This shaft carries the hand's torque from a switch handle to the hub behind the panel. Take z = 0 at the front face of a steel thrust plate, positive toward the operator.

Behind z = 0 lies the hub's socket: 6.1 mm square, one corner cut by 1.5 mm, 7.7 mm deep. The plate's hole is 11.3 mm. A bearing sleeve, 12.6 mm outside, ends at z = 2.9 and faces the plate; its 9.3 mm bore runs from z = 11 to 14. The panel follows, 1 to 6 mm thick, with a 10 mm hole.

The handle's back stands 5.5 mm ahead of the panel. Its socket has the same cut corner, is 22.5 mm deep and narrows from 6.45 to 6.06 mm. A clamping screw meets the shaft 13 mm inside it.

Loads are 2.5 N m either way and a 50 N push. It must stay captive when the handle is off. Volume: 100,000 a year.

Two keyed squares, a collar and a journal would take several machining steps. At 100,000 a year a zinc die casting gives them all at once.

Both squares are 6 mm with one corner cut by 1.5 mm, so hub and handle fit one way. They stand on a corner in the die. The parting line then follows two corners, and the flats release without draft.

The collar, 13 x 2.5 mm, sits between z = 0.2 and 2.7. Its faces are slightly coned for draft, so it has 0.29 mm of play to the edge of the plate's hole and 0.10 mm to the edge of the sleeve's bore. It takes push and pull, and keeps the shaft captive. A 9 mm journal runs in the 9.3 mm bore.

The front square fills the last 15.5 mm, up to z = 42. On every panel thickness it lies wholly in the handle's socket, and the clamping screw lands on a flat.

Between journal and square the shaft is round, tapering from 6.4 to 5.8 mm. At 2.5 N m the 5.8 mm section sees 16T/πd³ = 65 MPa.

The part in CadQuery (millimetres):

```python
"""Shaft. From the thrust plate's front face. The squares stand on a corner, so that the die parts along them."""

import cadquery as cq

PLAY = 0.2
SQUARE = 6
KEY_CORNER = 1.5
FLANGE_T = 3
NECK_L = 15
SHAFT_OUT, SHAFT_FLATS = 28, 15.5
COLLAR_D, COLLAR_T, SHAFT_TAIL, SHAFT_ROOT, JOURNAL = 13, 2.5, 7.5, 6.4, 9
STOP_T = 1
STOP_Y = NECK_L - STOP_T


def keyed_square(size, corner, start, length):
    """A bar of the drive's section, on its corner, with the corner at -x cut."""
    return (
        cq.Workplane("XY", origin=(0, 0, start))
        .transformed(rotate=(0, 0, -45))
        .rect(size, size)
        .extrude(length)
        .edges("|Z and <X")
        .chamfer(KEY_CORNER)
        .edges("|Z and (>X or >Y or <Y)")
        .fillet(corner)
    )


def turned(*points):
    return cq.Workplane("XZ").polyline(points).close().revolve(360, (0, 0), (0, 1))


tip = STOP_Y + SHAFT_OUT
neck, top = SQUARE / 2 - 0.1, PLAY + COLLAR_T

squares = keyed_square(SQUARE, 0.4, PLAY - SHAFT_TAIL, SHAFT_TAIL + 1).union(
    keyed_square(SQUARE, 0.4, tip - SHAFT_FLATS - 1, SHAFT_FLATS + 1)
)

# lead-ins, and the run-out into the neck
envelope = turned(
    (0, PLAY - SHAFT_TAIL + 0.1),
    (neck, PLAY - SHAFT_TAIL + 0.2),
    (SQUARE, PLAY - SHAFT_TAIL + 1.2),
    (SQUARE, top),
    (1, top),
    (1, tip - SHAFT_FLATS - 2.4),
    (SQUARE, tip - SHAFT_FLATS + 2.6),
    (SQUARE, tip - 1.2),
    (neck, tip - 0.2),
    (0, tip - 0.1),
)

# collar, neck and journal
core = turned(
    (0, PLAY),
    (COLLAR_D / 2, PLAY + 0.1),
    (COLLAR_D / 2, top),
    (neck, top + 0.2),
    (SHAFT_ROOT / 2, STOP_Y - FLANGE_T - 0.2),
    (JOURNAL / 2, STOP_Y - FLANGE_T),
    (JOURNAL / 2, STOP_Y - 0.2),
    (SHAFT_ROOT / 2, STOP_Y),
    (neck, tip - SHAFT_FLATS),
    (0, tip - SHAFT_FLATS),
)

result = squares.intersect(envelope).union(core)
```
